Please design the contrasting shield on the front of a toy robot's conical skirt. Heights are from the floor, y is measured forward from the skirt's axis.

The skirt's inner radius is 71.6 mm at z = 8 and shrinks 0.25 per mm of height; its wall is 1.5 to 2.1. The opening lies 0.45 mm outside a line through (±22, 25.7), (±25, 31.5), (±34.5, 33) and (±28.8, 71.5), as x and z; the line's corners there have radii of 2, 2, 4.5 and 4.5. The panel goes in from inside and must not be pulled out or pushed in by a child.

Two bosses in the skirt point down at x = ±12, y = 36 and end at z = 70.8, with pilots for 2.6 mm screws. Below, two ribs of the floor plate stand at x = ±14, up to z = 27, 1.55 mm inside the skirt's inner face, and can back the panel. It should stand out by no more than 10 mm. It sees 850 mm drops. 60,000 a year.

A flange behind the skirt stops the panel from being pulled out. It is 1.4 mm thick, follows the skirt's inner cone and reaches 2.2 mm past the given outline, so it laps the opening's edge by 1.75. Its lower edge comes down to z = 23.5, in front of the floor's ribs, which keep it from being pushed in.

At the top, two forked ears 1.45 mm thick reach back under the skirt's bosses. Their slots are open to the rear, which lets the panel move forward into its opening with some freedom before the screws clamp it.

I mould it in ABS with a 1.6 mm wall. The mould parts along the cone of the flange, so there is no slide, and the gate's mark lies on the flange, out of sight. The face bows at a radius of about 109 mm at its foot and 100 at its knee, at z = 65. Up to the knee its middle stands 3.5 to 5.3 mm out of the skirt, or 2.7 to 3.9 within the sunk field. Toward its sides it stands out up to about 8.6, measured forward, which is within the 10 allowed. It has a 1.2 mm chamfer round it and a field sunk 1.2 mm.

The model, in build123d:

```python
"""Front panel. z is the height above the floor; the front faces -y, so the brief's y has the other sign here."""

import math
from build123d import *

THIN = 1.6  # the panel's wall
DRAFT = 0.7
CORNER_R = 0.8
FACE = Plane.XZ  # sketches seen from the front; heights above it point forward
CLEAR_D = 2.9
SKIRT_Z, SKIRT_R, SKIRT_SLOPE, SKIRT_WALL = 8, 73.1, 0.25, 1.5
BAND_T = 1.4
PANEL = [(-22, 25.7, 2), (22, 25.7, 2), (25, 31.5, 2), (34.5, 33, 4.5), (28.8, 71.5, 4.5), (-28.8, 71.5, 4.5), (-34.5, 33, 4.5), (-25, 31.5, 2)]
PANEL_FACE, PANEL_BOW = [(74, 20), (64.2, 65, 2), (50, 77)], 110  # depth against height, and the radius in plan
PANEL_FIELD = [(-26.8, 39, 0.5), (26.8, 39, 0.5), (22.8, 59.5, 0.5), (-22.8, 59.5, 0.5)]
PANEL_SCREWS, PANEL_EAR_Z = [(-12, -36), (12, -36)], 70.8


def tan(degrees):
    return math.tan(math.radians(degrees))


def grown(points, grow):
    """An anticlockwise outline of corners (x, y, radius), moved outward by grow."""
    out = []
    for a, b, c in zip(points[-1:] + points[:-1], points, points[1:] + points[:1]):
        u, v = (Vector(b[:2]) - Vector(a[:2])).normalized(), (Vector(c[:2]) - Vector(b[:2])).normalized()
        spot = Vector(b[:2]) + Vector(u.Y + v.Y, -u.X - v.X) * (grow / (1 + u.dot(v)))
        out.append((spot.X, spot.Y, max(b[2] + math.copysign(1, u.cross(v).Z) * grow, 0.3) if b[2:] and b[2] else 0))
    return out


def outline(points, grow=0):
    """The wire through such corners."""
    points, corners, edges = grown(points, grow), [], []
    for a, b, c in zip(points[-1:] + points[:-1], points, points[1:] + points[:1]):
        at = Vector(b[:2])
        u, v = (Vector(a[:2]) - at).normalized(), (Vector(c[:2]) - at).normalized()
        half = math.radians(u.get_angle(v)) / 2
        reach = b[2] / math.tan(half)
        corners.append((at + u * reach, at + (u + v).normalized() * (b[2] / math.sin(half) - b[2]), at + v * reach) if b[2] else (at,))
    for here, following in zip(corners, corners[1:] + corners[:1]):
        edges += [Edge.make_three_point_arc(*here)] if len(here) > 1 else []
        edges.append(Edge.make_line(here[-1], following[0]))
    return Wire(edges)


def rect(x0, y0, x1, y1, r=0):
    (x0, x1), (y0, y1) = sorted((x0, x1)), sorted((y0, y1))
    return [(x0, y0, r), (x1, y0, r), (x1, y1, r), (x0, y1, r)]


def flipped(points):
    return [(-p[0], *p[1:]) for p in reversed(points)]


def block(plane, points, root, tip, draft=DRAFT, grow=0):
    """A drafted prism between two heights above a plane, with the given outline at its tip."""
    if not draft:
        return Solid.extrude(plane.offset(root) * Face(outline(points, grow)), plane.z_dir * (tip - root))
    return Solid.make_loft([plane.offset(root) * outline(points, grow + abs(tip - root) * tan(draft)), plane.offset(tip) * outline(points, grow)], ruled=True)


def turned(profile, inset=0, plane=Plane.XY):
    """A body of revolution from corners (radius, height, fillet); one that starts and ends on its axis can be inset."""
    if profile[0][0] == 0:
        profile = [(0 if p[0] == 0 else q[0], *q[1:]) for p, q in zip(profile, grown(profile + flipped(profile[1:-1]), -inset))]
    return plane * Solid.revolve(Plane.XZ * Face(outline(profile)), 360, Axis.Z)


def creases(body, *others):
    """The edges of a body that lie in the skins of all the others; any close to y = 0 are left out, but this panel has none there."""
    edges = [e for e in body.edges() if max(abs((e @ t).Y) for t in (0.25, 0.5)) > 1.1]
    for other in others:
        box, skin = other.bounding_box(optimal=False), other.shells()[0]
        edges = [e for e in edges if all(low - 0.1 < v < high + 0.1 for low, v, high in zip(box.min, e @ 0.5, box.max)) and skin.distance_to(e @ 0.5) < 2e-3]
    return edges


def skirt_r(z, step=0):
    return SKIRT_R - SKIRT_SLOPE * (z - SKIRT_Z) + step


def skirt_cone(step, low=SKIRT_Z, high=100):
    return Solid.make_cone(skirt_r(low, step), skirt_r(high, step), high - low, Plane((0, 0, low), x_dir=(0, 1, 0)))


def panel_face(inset, rounder=0):
    axis, (_, (y1, z1, knee), (y2, z2)) = PANEL_BOW - PANEL_FACE[0][0], PANEL_FACE
    return turned([(0, 10), (PANEL_BOW + 2.2, 10), (axis + y1, z1, knee + rounder), (axis + y2, z2), (0, z2)], inset, Plane((0, axis, 0), x_dir=(0, 1, 0)))


def panel_form(inset):
    """The panel's skin with a chamfer round its face, or the room behind it with a fillet."""
    sides, face = block(FACE, [(x, z, max(r, inset + 1.4)) for x, z, r in PANEL], 40, 76, 1, -0.25 - inset), panel_face(inset, 2 * inset)
    form = sides & face
    form = form.fillet(CORNER_R, creases(form, sides, face)) if inset else form.chamfer(1.2, None, creases(form, sides, face))
    (y0, z0), (y1, z1, _) = PANEL_FACE[:2]
    field = Plane((0, -y0, z0), x_dir=(1, 0, 0), z_dir=(0, z0 - z1, y0 - y1))
    return form - (block(field, [(x, z - z0, r) for x, z, r in PANEL_FIELD], 2, -8, 30, inset - 3.5) - panel_face(inset + 1.2))


behind = skirt_cone(-SKIRT_WALL - BAND_T)
with BuildPart() as panel:
    add(panel_form(0))
    add(skirt_cone(-SKIRT_WALL) & block(FACE, PANEL, 35, 76, 0, 2.2))  # flange
    add([behind, panel_form(THIN)], mode=Mode.SUBTRACT)
    for x, y in PANEL_SCREWS:  # forked ears
        add(block(FACE, rect(x - 3.6, PANEL_EAR_Z - 1.5, x + 3.6, PANEL_EAR_Z - 0.05), 60, -y - 3, 0.55) & panel_face(0.8))
        add(block(Plane.XY, rect(x - CLEAR_D / 2, y - CLEAR_D / 2 - 0.2, x + CLEAR_D / 2, y + 6, 1.4), 60, 75, 0), mode=Mode.SUBTRACT)

result = panel.part
```
